At the foot of a thrust leg, this body encloses a bevel gear pair and passes the leg's force, 19.6 kN and at most 45 either way, to the joint below. Heights count from its lower face, on the leg's axis. Below sits a flange with a 40 mm spigot, 5 long, and M8 screws at (±37, ±20). At 110 a bearing housing enters with a 102 mm spigot, 10 long, and M8 screws at (±48, ±48). The wheel is 97.3 mm over its teeth. The pinion, 35.8 over its teeth, lies level at 50 and enters from the front, in a cartridge with a 52 mm spigot and four M6 on a 70 mm circle, whose seat is 58 from the axis. A sensor case needs two M6 on the same face, 49 to one side and 32 above and below the pinion's axis. A cable clamp needs one M6 on the back, level with the pinion's axis and 35 to the same side as the sensor case. The gears need grease; rain must stay out. Twelve a year.

One closed block does three jobs: it carries thrust, sets the gears' centres and keeps the grease in. I mill it from 6061-T6, 116 mm square and 110 high.

A single 102 mm bore, 80 deep, takes the housing's spigot and leaves 2.35 mm round the wheel. The pinion's teeth reach down to 32.1 mm; the floor lies at 30, just clear of them, and is thick enough for M8 threads 17 deep from below.

The walls are 7 mm at their thinnest and the corners are solid. That leaves about 4,800 mm² beside the pinion's opening, so 45 kN gives under 10 MPa. The corners also hold the long threads for the housing and the sensor case.

The 52 mm opening breaks through the front wall into the bore. So do the upper two of the cartridge's M6 threads: the wall there is only about 13 mm thick, and a blind thread would hold its screw by just 8. I let these two run through, and use screws that reach 13 mm in. Their tips end over 1 mm short of the wheel, which a screw 18 mm in would touch. They go in with a sealing threadlocker, since grease would creep out along a dry thread. The faces under housing and cartridge have no gasket, so both are laid on with flange sealant, which keeps rain out. A grease nipple in one side feeds the wheel's teeth, and the back has one blind M6. The block is anodised.

The model, in CadQuery:

```python
"""Gear block. z counts from the centre of the joint below, so the block's lower face lies at 125; the front looks toward -y."""

import math
import cadquery as cq


def sin(degrees):
    return math.sin(math.radians(degrees))


def cos(degrees):
    return math.cos(math.radians(degrees))


def polar(radius, angle):
    return radius * cos(angle), radius * sin(angle)


def ring_of(radius, count, first=0):
    return [polar(radius, first + 360 * k / count) for k in range(count)]


def corners(x, y=None):
    y = x if y is None else y
    return [(x, y), (-x, y), (-x, -y), (x, -y)]


PITCH = {3: 0.5, 4: 0.7, 5: 0.8, 6: 1, 8: 1.25, 10: 1.5, 12: 1.75, 16: 2, 20: 2.5}
DRILL_POINT = 140
FOOT_SPIGOT = 40
FOOT_BOLTS = corners(37, 20)
BLOCK_W, BLOCK_Z, BLOCK_TOP, BLOCK_FLOOR, BLOCK_BORE, BLOCK_CORNER = 116, 125, 235, 155, 102, 8
BLOCK_BOLTS = corners(48)
INPUT_Z = 175  # the pinion's axis, and the middle of the sensor case (POD)
CARTRIDGE_SPIGOT = 52
DRIVE_BOLTS = ring_of(35, 4, 45)  # of the cartridge
POD_BOLTS = [(-49, side * 32) for side in (-1, 1)]
LEAD_CLAMP_X = -35


def cut_holes(body, face, points, *steps, point=False, lead_in=0):
    """Holes into a face, each through the steps (diameter, depth), with the drill's point and a chamfer at the mouth if asked."""
    shape, top = [(0, 0)], 0
    for d, depth in steps:
        shape += [(d / 2, -top), (d / 2, -depth)]
        top = depth
    if lead_in:
        r = steps[0][0] / 2
        shape[1:2] = [(r + lead_in, 0), (r, -lead_in)]
    tip = steps[-1][0] / 2 / math.tan(math.radians(DRILL_POINT / 2)) if point else 0
    shape.append((0, -top - tip))
    cutter = cq.Workplane("XZ").polyline(shape).close().revolve(360, (0, 0, 0), (0, 1, 0)).val()
    return body.cut(face.pushPoints(points).eachpoint(lambda loc: cutter.moved(loc), True))


def tap_holes(body, face, points, size, depth, through=False):
    """Tapped holes; a blind one is drilled three pitches deeper than its thread."""
    if through:
        return cut_holes(body, face, points, (size, depth))
    return cut_holes(body, face, points, (size, depth), (tap_drill(size), depth + 3 * PITCH[size]), point=True)


def tap_drill(size):
    return round(size - PITCH[size] + 0.01, 1)


TOP = cq.Workplane("XY", origin=(0, 0, BLOCK_TOP))
FOOT = cq.Workplane(cq.Plane(origin=(0, 0, BLOCK_Z), xDir=(1, 0, 0), normal=(0, 0, -1)))
FRONT = cq.Workplane("XZ", origin=(0, -BLOCK_W / 2, INPUT_Z))  # the gear block's outer face
NIPPLE_SEAT = cq.Workplane("ZY", origin=(-BLOCK_W / 2, 0, INPUT_Z + 12))  # feeds the bevel wheel's teeth
CLAMP_SEAT = cq.Workplane("ZX", origin=(LEAD_CLAMP_X, BLOCK_W / 2, INPUT_Z))

block = (
    cq.Workplane("XY", origin=(0, 0, BLOCK_Z))
    .box(BLOCK_W, BLOCK_W, BLOCK_TOP - BLOCK_Z, centered=(True, True, False))
    .edges("|Z")
    .fillet(BLOCK_CORNER / 2)
)
block = cut_holes(block, TOP, [(0, 0)], (BLOCK_BORE, BLOCK_TOP - BLOCK_FLOOR), lead_in=1)
block = tap_holes(block, TOP, BLOCK_BOLTS, 8, 18)
block = cut_holes(block, FOOT, [(0, 0)], (FOOT_SPIGOT, 6), lead_in=0.5)
block = tap_holes(block, FOOT, FOOT_BOLTS, 8, 17)
block = cut_holes(block, FRONT, [(0, 0)], (CARTRIDGE_SPIGOT, 18), lead_in=0.5)
block = tap_holes(block, FRONT, DRIVE_BOLTS, 6, 18)  # the upper two run into the bore: screws reach 13 in, with sealing threadlocker
block = tap_holes(block, FRONT, POD_BOLTS, 6, 16)
block = tap_holes(block, NIPPLE_SEAT, [(0, 0)], 6, 8, through=True)
block = tap_holes(block, CLAMP_SEAT, [(0, 0)], 6, 13)

result = block
```
